A harness enters a turning cable tube at the back of a robot drive, and must not rub on the tube's edge. The tube's end, 21 mm outside and 18 mm bore, is flush with a fixed aluminium plate. The plate has a 29.6 mm hole round it, and two M2 threads at 19.5 mm radius, opposite each other. Cables of up to 7 mm come in from the side, and a plug of 12.8 × 10.5 mm has to pass when the harness is threaded. The tube turns up to one turn each way, slowly. At two per arm, 1,000 go out each year.

The cables should touch something smooth that stands still, so the guide is screwed to the plate and covers the tube's end. Its bore is 18 mm, the same as the tube's, and the plug passes with its 16.6 mm diagonal.

The ring is 2.4 mm high, with its outer edges rounded to 1 mm where the cables turn in. Underneath, it is relieved by 0.5 mm over the tube and rests on the plate only from 15 mm radius outward, so the tube turns freely.

Two arms, 6 mm wide and 1.2 mm thick, reach the M2 threads. They are lower than the ring, so the screw heads stand only 0.8 mm above it.

PA12 is kind to cable sleeves. Printing it from powder gives lip, relief and arms in one piece without a mould, and tumbling can smooth the surface.

The model, in CadQuery:

```python
"""Tube guide 22. Screwed on behind the encoder plate, clear of the turning tube: the harness bends over its round lip, and the plugs pass its bore."""

import math
import cadquery as cq

CLEAR = {2: 2.4, 2.5: 2.9, 3: 3.4, 4: 4.5, 5: 5.5, 6: 6.6, 8: 9}

tube = (22, 18, 21)  # outside, bore, its two turned ends
tube_bearing = ("6705", 25, 32, 4)  # name, bore, outside, width
guide_r = tube_bearing[2] / 2 + 3.5

GUIDE_T, GUIDE_ARM, GUIDE_RELIEF, GUIDE_SCREW, GUIDE_ANGLES = 2.4, (6, 1.2), 0.5, (2, 5), (135, 315)


def polar(r, angle):
    return r * math.cos(math.radians(angle)), r * math.sin(math.radians(angle))


bore, seat = tube[1] / 2, tube_bearing[2] / 2

lip = (
    cq.Workplane("XZ")
    .polyline([
        (bore, GUIDE_RELIEF), (seat - 1, GUIDE_RELIEF), (seat - 1, 0),
        (seat + 1, 0), (seat + 1, GUIDE_T), (bore, GUIDE_T),
    ])
    .close()
    .revolve(360, (0, 0), (0, 1))
    .edges(">Z")
    .fillet(GUIDE_ARM[1] - 0.2)
)

arms = (
    cq.Workplane("XY")
    .slot2D(2 * guide_r + GUIDE_ARM[0], GUIDE_ARM[0], -GUIDE_ANGLES[0])
    .extrude(GUIDE_ARM[1])
    .cut(cq.Workplane("XY").circle(seat).extrude(GUIDE_ARM[1]))
)

guide_screws = (
    cq.Workplane("XY")
    .pushPoints([polar(guide_r, -a) for a in GUIDE_ANGLES])
    .circle(CLEAR[GUIDE_SCREW[0]] / 2)
    .extrude(GUIDE_ARM[1])
)

result = lip.union(arms).cut(guide_screws)
```
